- Keeps coolant out of the joint between a motor's housing and the power box on top of it.
- Datum: centre of the box.
- Box underside: 68.4 mm square, flat, with round pads 8.5 across that hold it 1.15 off the housing. Four pads lie at ±21 along the shaft and ±26 across, each with an M4 screw through it. A fifth lies 26 across on the centre line, for earth.
- Housing: flat for 34.3 to each side of the centre, then grooved. A 36 mm opening in the middle must stay free.
- The four M4 screws supply all the squeeze.
- Warm motor surface, oil and coolant, IP65.
- 4,000 a year.

With a fixed gap of 1.15 mm, a sheet 1.5 thick is squeezed 23 %. FKM stands the heat and the oil. The part is flat, so a steel-rule die cuts it from sheet.

- The outside is 68 square. Its edge lies 34 from the centre, just inside the housing's grooves.
- The frame is only 3.5 wide. A full sheet would need far more force than four M4 screws should give.
- The four screw pads lie just inside the frame. Each gets an eye, 9 inside and 13 outside. The 0.25 of play round the pad lets the rubber spread. The eyes merge with the frame, which keeps the gasket in one piece and places it on the pads during assembly.
- The earth pad also lies just inside the frame. Four eyes place the gasket, so it needs none.

The model, in CadQuery:

```python
"""Box gasket."""

import cadquery as cq

BOX = 70
BOX_SCREWS = (21, 26)
BOX_PAD_D = 8.5
GASKET_W = 3.5
GASKET_T = 1.5


def corners(x, y):
    return [(x, y), (-x, y), (-x, -y), (x, -y)]


def rounded_plate(size, radius):
    return cq.Workplane("XY").rect(size, size).extrude(GASKET_T).edges("|Z").fillet(radius)


def box_gasket():
    """A narrow frame, which four screws can squeeze, with an eye round each of their pads."""
    frame = rounded_plate(BOX - 2, 2).cut(rounded_plate(BOX - 2 - 2 * GASKET_W, 1))
    screws = cq.Workplane("XY").pushPoints(corners(*BOX_SCREWS))
    eyes = screws.circle(BOX_PAD_D / 2 + 2.25).extrude(GASKET_T)
    pads = screws.circle(BOX_PAD_D / 2 + 0.25).extrude(GASKET_T)
    return frame.union(eyes).cut(pads)


result = box_gasket()
```
